This piece couples an oven's spit to the end of a cooking drum. Datum: the spit's axis, and the outer face of the drum's end wall.

The spit is 6 mm square. The wall is 0.4 mm sheet with a flat seat of 12 mm radius round the spit, and the piece is spot-welded to that seat. The oven's M5 wing screw, with wings 24 mm across, must bear square on one flat of the spit and turn clear of the wall. There is 30 mm of room along the spit.

The spit turns the drum with up to 0.5 N m, and that must not depend on the screw, which only stops sliding. Cooks may tighten it to 0.3 N m; tell me what it really stands. Air reaches 220 °C, with fat and hand washing. We need 60,000 a year.

Two jobs at right angles suggest an L of strip: the foot drives, the leg holds the screw. The screw rules that out, so one collar does both, 16 mm round and 20 mm long. It is turned from 304 bar; the square is broached right through, and one side is drilled and tapped M5. A laser spots it to the seat from inside, through the thin wall. It weighs 25 g against 4 g for an L, and the brief sets no limit.

The collar has a 6.4 mm square hole, so its flats take the torque. Its edge lies 8 mm from the axis, inside the seat.

The screw sits 13 mm above the wall, so the 12 mm wing radius clears it. The thread runs through 4.8 mm of the collar's side, six turns.

An L of 1.5 mm strip, 13 mm wide, misses the screw limit. At 0.1 N m the screw pushes with about 100 N, and the leg reaches 100 x 10 / 4.9 mm³ = 205 MPa, its yield. The thin wall gives sooner: with a lever of 12 mm the screw tilts the foot by 1200 N mm, and round the foot the wall sees about 6 x 1200 / (2π x 6.5 x 0.4²) = 1100 MPa. So an L stands only about 0.02 N m cold, and 0.01 N m at 220 °C, where 304 keeps some 60% of its yield. The screw could only be nipped up, and cooks will do more.

In the collar the spit bears on the flat straight behind the screw, so the push stays inside the collar and doesn't bend the wall. At the cooks' 0.3 N m it is about 300 N. The metal on both sides of the thread, 9 mm in all and 4.8 mm thick, is a beam over the square hole and reaches 300 x 6.4 / 4 / 35 mm³ = 14 MPa. The screw's own 4 mm core comes first: 24 MPa of push and 24 MPa of twist make 48 MPa. So 0.3 N m is met. If the screw is 304 too, it really stands about 1.3 N m cold, and 0.8 N m at 220 °C.

The model, in CadQuery:

```python
"""Clamp bracket: a collar welded to the drum's end wall."""

import cadquery as cq

SPIT_HOLE, SPIT_CORNER = 6.4, 0.5  # takes the oven's 6 mm square spit
COLLAR_D, COLLAR_H, COLLAR_EDGE = 16, 20, 0.5  # the outer end is chamfered for the hands that wash it
SCREW_D = 5  # M5 thread, through one side only: the spit bears on the flat behind it
SCREW_Z = 13

collar = cq.Workplane().circle(COLLAR_D / 2).extrude(COLLAR_H).edges(">Z").chamfer(COLLAR_EDGE)

spit_hole = (
    cq.Workplane()
    .placeSketch(cq.Sketch().rect(SPIT_HOLE, SPIT_HOLE).vertices().fillet(SPIT_CORNER))
    .extrude(COLLAR_H)
)

screw_hole = cq.Workplane("XZ", origin=(0, 0, SCREW_Z)).circle(SCREW_D / 2).extrude(-COLLAR_D)

result = collar.cut(spit_hole).cut(screw_hole)
```
